Locate a 14 kg battery pack on the floor of a ground robot's hull, so that it can't slide on slopes or in a collision. The pack measures 180 mm fore and aft, 440 across and 130 high, with edges rounded to 4 mm. It rests on two foam pads, 160 × 30 mm, squeezed to 4.2 mm, and separate straps hold it down. The straps' legs stand 93 mm before and behind the pack's centre. On a 20° slope the pack leans on this part with 47 N, and in a knock with several times that. The floor is flat 2 mm mild steel, painted after welding; some water may collect there. One per robot, 120 a year.

The part only has to stop sliding, so a shallow tray of 1 mm DC01 is enough. It is laser cut with four sides bent up, then spot welded to the floor, sealed along its lower edge and painted with the floor.

Inside it measures 181 × 441 mm, which gives the pack 0.5 mm of play all round. Outside it is 183 mm fore and aft, 1.5 mm clear of the strap legs on each side.

The sides are 20 mm high. The floor sheet and the squeezed foam take 5.2 mm of that, so the sides overlap the pack by 14.8 mm. That is well above its 4 mm rounded edge, so it bears on flat wall and doesn't climb out.

The corners are left open by 6 mm notches. The sides can then be bent without meeting, no corner needs welding, and water runs out.

Spot welds leave the seam between tray and floor open, and paint doesn't reach the bare steel inside it. Water on the floor would creep in and rust both sheets. So after welding and before painting, the tray's whole lower edge, notches included, gets a bead of paintable seam sealer. Along the sides it fills the hollow under the bends and is wiped flush with their outside, so that the strap legs keep their 1.5 mm. In the notches it is wiped down level with the tray's 1 mm sheet, so that water still runs out.

The part in FreeCAD (millimetres):

```python
"""Battery tray. Its lower edge is sealed all round after spot welding and before painting; the sealer isn't drawn."""

import math

import FreeCAD as App
import Part
from FreeCAD import Vector

BATTERY = (180, 440, 130)
TRAY_T, TRAY_H, TRAY_PLAY, TRAY_NOTCH = 1, 20, 0.5, 6


def bent(t, r, width, height, length):
    """Channel of bent sheet along Y: width and length are half sizes, t is the thickness, r is the inside radius."""
    c, z = width - t - r, t + r
    d = math.sqrt(0.5)

    def p(px, pz):
        return Vector(px, -length, pz)

    def line(a, b):
        return Part.LineSegment(a, b).toShape()

    def bend(side, radius):
        return Part.Arc(
            p(side * (c + radius), z),
            p(side * (c + radius * d), z - radius * d),
            p(side * c, z - radius),
        ).toShape()

    section = Part.Wire([
        line(p(-width, height), p(-width, z)),
        bend(-1, r + t),
        line(p(-c, 0), p(c, 0)),
        bend(1, r + t),
        line(p(width, z), p(width, height)),
        line(p(width, height), p(width - t, height)),
        line(p(width - t, height), p(width - t, z)),
        bend(1, r),
        line(p(c, t), p(-c, t)),
        bend(-1, r),
        line(p(t - width, z), p(t - width, height)),
        line(p(t - width, height), p(-width, height)),
    ])
    return Part.Face(section).extrude(Vector(0, 2 * length, 0))


x, y = (size / 2 + TRAY_PLAY + TRAY_T for size in BATTERY[:2])
sides = bent(TRAY_T, TRAY_T, x, TRAY_H, y - TRAY_NOTCH)
ends = bent(TRAY_T, TRAY_T, y, TRAY_H, x - TRAY_NOTCH)
ends.rotate(Vector(0, 0, 0), Vector(0, 0, 1), 90)
tray = sides.fuse(ends).removeSplitter()

result = tray
Part.show(result)
```
